- Passes the press of a push button into a snap switch: a plunger's nylon foot pushes it down, a lever lifts it again.
- Datum: the switch body's middle, y toward the plunger. The part slides along y at x −9.1.
- Way out of the body: an opening 3.0 mm (x) by 4.3 mm (z), from y 5.6 to the outside at 7.95.
- Inside: grooves 3.0 mm wide, z −3.9 to 3.9, from y 0.3 to 5.6.
- Top at y 10.75 when free. Normal stroke 2.1 mm; 2.4 mm must be possible.
- Lever: brass, 0.3 mm thick, 6 mm wide, pivoted at (−3.6, −0.43). It rises 27° toward −x at rest, falls to 6°, and pushes back with at most about 1 N.
- It must not fall out, and there is no grease.
- Life 800,000 presses; 1,000,000 pieces a year.

Running dry against brass, nylon and the switch body for 800,000 presses points to acetal. It is a single moulding, alike on both sides of its middle plane, so it parts there and can be fitted either way round.

The stem is 2.8 × 4 mm and the foot 7.6 mm along z. The foot reaches 1.65 mm past the opening on each side, which keeps the part in. It also runs in the grooves, with 0.1 mm of play on each side.

The foot's top rests at y 5.6 and its lower end at y 2.7. That leaves the full 2.4 mm of travel before it meets the end of the groove.

The lower end is a half round of 1.4 mm radius, as wide as the stem. The lever turns through some 21 degrees beneath it, and a round nose always meets it on a smooth line, never on a corner.

The part in CadQuery (millimetres):

```python
"""Actuator, in its free position. x = 0 is the part's own middle, which lies at x -9.1 in the switch; y and z are measured from the switch body's middle."""

from math import cos, radians, tan
import cadquery as cq

DRAFT = 0.5
HOLE_X = 11.1
HOLE_Y = 5.15
ACTUATOR_X, ACTUATOR_TOP = HOLE_X - 20.2, 15.9 - HOLE_Y  # V3 standard: the button is 20.2 along x from one of the switch's two mounting holes, and its top 15.9 above the other
ROOF_Y = 5.6
STRIP_T = 0.5
NC_Y = 0.7
CRANK = 2
FIXED_H = 1
MOVING_H = 0.7
LEAF_T = 0.15
LEAF_Y = NC_Y + CRANK - STRIP_T / 2 - FIXED_H - MOVING_H - LEAF_T / 2
LEVER_T = 0.3
LEVER_RISE = 27
LEVER_X, LEVER_Y = -3.6, LEAF_Y - 1.1  # the lever's pivot
STEM_W = 2.8
STEM_T = 4
FOOT_T = 7.6
NOSE_OFF, NOSE_ARM = (STEM_W + LEVER_T) / 2, LEVER_X - ACTUATOR_X
NOSE_Y = LEVER_Y + NOSE_ARM * tan(radians(LEVER_RISE)) + NOSE_OFF / cos(radians(LEVER_RISE))

stem = (
    cq.Sketch()
    .push([(0, (NOSE_Y + ACTUATOR_TOP) / 2)])
    .rect(STEM_W, ACTUATOR_TOP - NOSE_Y)
    .reset()
    .vertices(">Y")
    .fillet(0.3)
)
foot = (
    cq.Workplane("XY")
    .moveTo(-STEM_W / 2, ROOF_Y)
    .lineTo(-STEM_W / 2, NOSE_Y)
    .threePointArc((0, NOSE_Y - STEM_W / 2), (STEM_W / 2, NOSE_Y))
    .lineTo(STEM_W / 2, ROOF_Y)
    .close()
    .extrude(FOOT_T / 2, taper=DRAFT)
)
actuator = (
    cq.Workplane("XY")
    .placeSketch(stem)
    .extrude(STEM_T / 2, taper=DRAFT)
    .union(foot)
)
actuator = actuator.union(actuator.mirror("XY"))

result = actuator
```
